Two toy songbirds stand on this deck with its rocks, inside a cage. Datum: toy axis at the table, x right, y back, angles from x, mm.

- Birds: soles at (-11.6, -2.8, 55) facing -45° and (20, -2.2, 40) facing -107°. Each leg has a tenon 6 × 4, 5 deep, 2° taper, 1 ahead of that point, held by a 2 × 5 screw from below. The rump rests 5 above the sole, 17 behind.
- Under each rump, 18 behind: a coil 15.8 across, 7.4 high, bore 4.6. It must lie close to the rump, which holds the magnet that it repels.
- Base: inside radius 53.2; posts at z 23.5 on radius 45, at -30°, 90°, 210°, for 2.3 mm screws; key 1.4 wide at 60°.
- Cage: foot at z 33; four tabs 8 × 1.1, inner face at radius 50.5, barbs 0.8 outward catching at z 31, at 50° and every 90°.
- Lamp, 3 mm, at (15.6, -18).
- Wires, 0.8 mm: the lower coil's pair passes under the deck at (4, 35.5), the lamp's pair at (2, -22), both along x.

It must survive an 850 mm drop of the 222 g toy. Yearly need: 200,000.

The magnetic push on each bird fades quickly with distance, and that sets the rock's top: 1.4 mm over the coil, against 1.8 mm in the flat deck. A hollow post hangs from this roof and centres the coil.

I mould deck and rocks as one ABS shell with a straight pull. The rocks are fluted mounds that widen all the way down, so they leave the cavity freely and hide the coils in their hollows.

Each leg gets a tapered mortise with 1.2 mm walls. Its screw clamps the tenon on the mortise's floor and the foot on the rock, so the bird doesn't wobble. The taper only guides the tenon: it keeps just under 0.02 mm of play on each side, and would wedge only 0.5 mm lower.

Three posts of 4.8 mm reach down to the base and take its screws. The slots for the cage's tabs are curved, with room inward for the barbs to pass. A notch in the rim finds the base's key. Under the deck, two pairs of lugs grip the wires, and a short collar holds the lamp.

The model, in build123d:

```python
"""Deck. Bearings count from the front toward the right: 90° more than the brief's angles from x."""

import functools
import math
from build123d import *

WALL = 1.8  # base and deck
DRAFT = 1.0
RIB_DRAFT = 0.6
LEAD = 0.35  # lead-in of pegs, posts and their holes
POSTS, POST_R, POST_BEARING, POST_Z = 3, 45, 60, 23.5  # case screws
KEY_BEARING, KEY_W = 150, 1.4  # clocks the deck
PILOT_D = 1.8
BOSS_D = 4.8
SHORT_CLEAR_D = 2.3
DECK_Z, DECK_R = 33, 53
DECK_UNDER = DECK_Z - WALL
GATE_FLAT = 0.6  # room for the gate's scar, under the cage's ring
LED_AT, LED_D = (15.6, -18), 3
CLEATS, CLEAT_GAP, CLEAT_H = [(4, 35.5), (2, -22)], 1.5, 3.4  # pairs of lugs that grip the wires under the deck
PERCHES = {"high": (-11.6, -2.8, 55, -45), "low": (20, -2.2, 40, -107)}  # sole of the foot, and heading
PLATEAU = 5  # above the sole
MOUNDS = [("high", (-18, 0.5, PLATEAU), (11.5, 10.2), (19.5, 18), 0), ("high", (-1, 0, 0), (7, 6), (14.5, 14), 7),
          ("low", (-18, 0, PLATEAU), (11.5, 9.8), (17.5, 16), 13), ("low", (-1.5, 0, 0), (7.5, 6.5), (13, 13), 19),
          ("low", (-13, -22, 4), (4.5, 14), (13, 19), 4)]
CRAGS = [0.2, 0.9, 0.1, -0.8, 0.3, 1, 0.4, -0.5, -0.9, 0.5, 0.7, -0.6, 0.1, 0.9, -0.2, -1, 0, 0.8, 0.3, -0.7, 0.6, 0.2, -0.9, -0.4]
CRAG_DEPTH = 1.6
FLANK = [(0, 1.14), (0.06, 0.98), (0.15, 0.84), (0.28, 0.72), (0.43, 0.6), (0.58, 0.44), (0.73, 0.31), (0.88, 0.19), (1, 0.1)]  # share of the height, and of the spread
SHOULDER = [(1.1, 0.15), (0.4, -0.7), (0, -1.7)]  # depth under the top, and growth of the half sizes
SHOULDER_H = 2.2
COIL_X = -18
BOBBIN_D = 15.8
BOBBIN_L = 7.4
BOBBIN_BORE = 4.6
COIL_ROOF = 1.4  # the plateau is thin over the coil, which brings it close to the magnet
CAGE_TURN = 50
CAGE_R = 50.5
TABS = 4
TAB_W = 8
TAB_T = 1.1
TAB_BARB = 0.8
TENON, TENON_X, TENON_TAPER, TENON_PLAY = (6, 4, 5), 1, 2, 0.04  # under the sole, drawn into its mortise by a screw
MORTISE_WALL = 1.2


def toward(origin, along, across, angle):
    """The point that lies along and across a line from origin at that angle."""
    c, s = math.cos(math.radians(angle)), math.sin(math.radians(angle))
    return origin[0] + along * c - across * s, origin[1] + along * s + across * c


def bearing(radius, angle):
    return toward((0, 0), radius, 0, angle - 90)


def outline(points, plane=Plane.XY):
    return plane * Face(Wire.make_polygon(points))


def spin(profile, at=(0, 0), mode=Mode.ADD):
    """Revolves a profile of (radius, z) about the upright through at."""
    revolve(Pos(*at) * outline(profile, Plane.XZ), Axis((*at, 0), (0, 0, 1)), mode=mode)


def boss(at, d, z_tip, z_root, mode=Mode.ADD, draft=DRAFT):
    """A drafted upright boss or core pin, d across at its tip."""
    root = d / 2 + abs(z_root - z_tip) * math.tan(math.radians(draft))
    spin([(0, z_tip), (d / 2, z_tip), (root, z_root), (0, z_root)], at, mode)


def block(at, length, width, z_root, z_tip, mode=Mode.ADD, draft=DRAFT):
    """A drafted upright block, length by width at its root."""
    extrude(Pos(*at, z_root) * Face.make_rect(length, width), abs(z_tip - z_root), (0, 0, z_tip - z_root), taper=draft, mode=mode)


def perch(name):
    x, y, z, heading = PERCHES[name]
    return Location((x, y, z), (0, 0, heading))


def on_perch(name, x, y=0):
    return toward(PERCHES[name], x, y, PERCHES[name][3])


POST_SPOTS = [bearing(POST_R, POST_BEARING + k * 360 / POSTS) for k in range(POSTS)]


@functools.cache
def mound(index, wall=0.0):
    """One fluted mound of the rock, or with wall the hollow under it."""
    name, (x, y, up), top, foot, first = MOUNDS[index]
    z0, z1 = (DECK_UNDER if wall else DECK_Z) - 0.5, PERCHES[name][2] + up - wall
    shoulder = 1 - wall / 4  # the hollow's corner is tighter
    levels = [(z0 + h * (z1 - SHOULDER_H * shoulder - z0), h, spread, 0) for h, spread in FLANK] + [(z1 - depth * shoulder, 1, 0, grow * shoulder) for depth, grow in SHOULDER]
    rings = []
    for z, h, spread, grow in levels:
        points = []
        for k in range(len(CRAGS)):
            crag = CRAGS[(k + first) % len(CRAGS)] * (1 - h / 2) + CRAGS[(k + first + 5) % len(CRAGS)] * math.sin(2 * math.pi * h) * (z1 - z0) / 45
            out = grow + CRAG_DEPTH * crag * (0.3 + 0.7 * min(spread, 1)) - wall * (0.9 + 0.3 * min(1, 4 * spread))
            a, b = (t + (f - t) * spread + out for t, f in zip(top, foot))
            turn = 2 * math.pi * k / len(CRAGS)
            points.append((*on_perch(name, x + a * math.cos(turn), y + b * math.sin(turn)), z))
        rings.append(Wire([Edge.make_spline(points, periodic=True, parameters=list(range(len(CRAGS) + 1)))]))
    return Solid.make_loft(rings)


TAB_ARC = math.degrees(TAB_W / CAGE_R)

with BuildPart() as deck:
    boss((0, 0), 2 * DECK_R - 0.1, DECK_Z, DECK_UNDER)
    for k in range(len(MOUNDS)):
        add(mound(k))
    for k in range(len(MOUNDS)):
        add(mound(k, WALL), mode=Mode.SUBTRACT)
    # mortise for each leg and post for each coil
    for name, (_, _, sole, _) in PERCHES.items():
        floor, coil = sole - TENON[2], on_perch(name, COIL_X)
        with Locations(perch(name) * Pos(TENON_X, 0)):
            add(Solid.extrude_taper(Pos(0, 0, 0.3 - WALL) * Face.make_rect(*(v + 2 * MORTISE_WALL for v in TENON[:2])), (0, 0, WALL - 0.3 - TENON[2] - MORTISE_WALL), TENON_TAPER))
            add(Solid.extrude_taper(Pos(0, 0, 0.1) * Face.make_rect(*(v + TENON_PLAY for v in TENON[:2])), (0, 0, -0.1 - TENON[2]), TENON_TAPER), mode=Mode.SUBTRACT)
        boss(on_perch(name, TENON_X), SHORT_CLEAR_D, floor, floor - MORTISE_WALL, Mode.SUBTRACT)
        under = sole + PLATEAU - COIL_ROOF
        boss(coil, BOBBIN_D + 0.3, under, under - WALL, Mode.SUBTRACT, 10)
        r, tip = BOBBIN_BORE / 2 - 0.04, under - BOBBIN_L + 1.5
        spin([(0.95, under), (r, under), (r - 0.06, tip + LEAD), (r - 0.06 - LEAD, tip), (1.01, tip)], coil)
    # cleats for the wires
    for x, y in CLEATS:
        for way in (-1, 1):
            block((x, y + way * (CLEAT_GAP + 1.1) / 2), 3, 1.1, DECK_UNDER, DECK_UNDER - CLEAT_H, draft=RIB_DRAFT)
    # screw posts, slots for the cage and key notch
    for at in POST_SPOTS:
        boss(at, BOSS_D, POST_Z, DECK_UNDER)
        boss(at, PILOT_D - 0.08, DECK_UNDER, POST_Z, Mode.SUBTRACT, RIB_DRAFT)
    inner, outer = CAGE_R - TAB_BARB - 0.1, CAGE_R + TAB_T + 0.05
    slot = Solid.revolve(outline([(inner, DECK_UNDER), (outer, DECK_UNDER), (outer + 0.02, DECK_Z), (inner - 0.05, DECK_Z)], Plane.XZ), TAB_ARC + 0.6, Axis.Z)
    with PolarLocations(0, TABS, CAGE_TURN - TAB_ARC / 2 - 0.3):
        add(slot, mode=Mode.SUBTRACT)
    with PolarLocations(DECK_R, 1, KEY_BEARING - 90), Locations((0, 0, DECK_Z)):
        Box(5.4, KEY_W + 0.5, 3 * WALL, mode=Mode.SUBTRACT)
    extrude(outline([(GATE_FLAT - DECK_R, DECK_UNDER), (GATE_FLAT + 0.05 - DECK_R, DECK_Z), (-DECK_R - 1, DECK_Z), (-DECK_R - 1, DECK_UNDER)], Plane.XZ), 12, both=True, mode=Mode.SUBTRACT)
    # lamp socket
    boss(LED_AT, LED_D + 2.4, DECK_UNDER - 0.8, DECK_UNDER)
    boss(LED_AT, LED_D + 0.05, DECK_Z, DECK_UNDER - 0.8, Mode.SUBTRACT, RIB_DRAFT)

result = deck.part
```
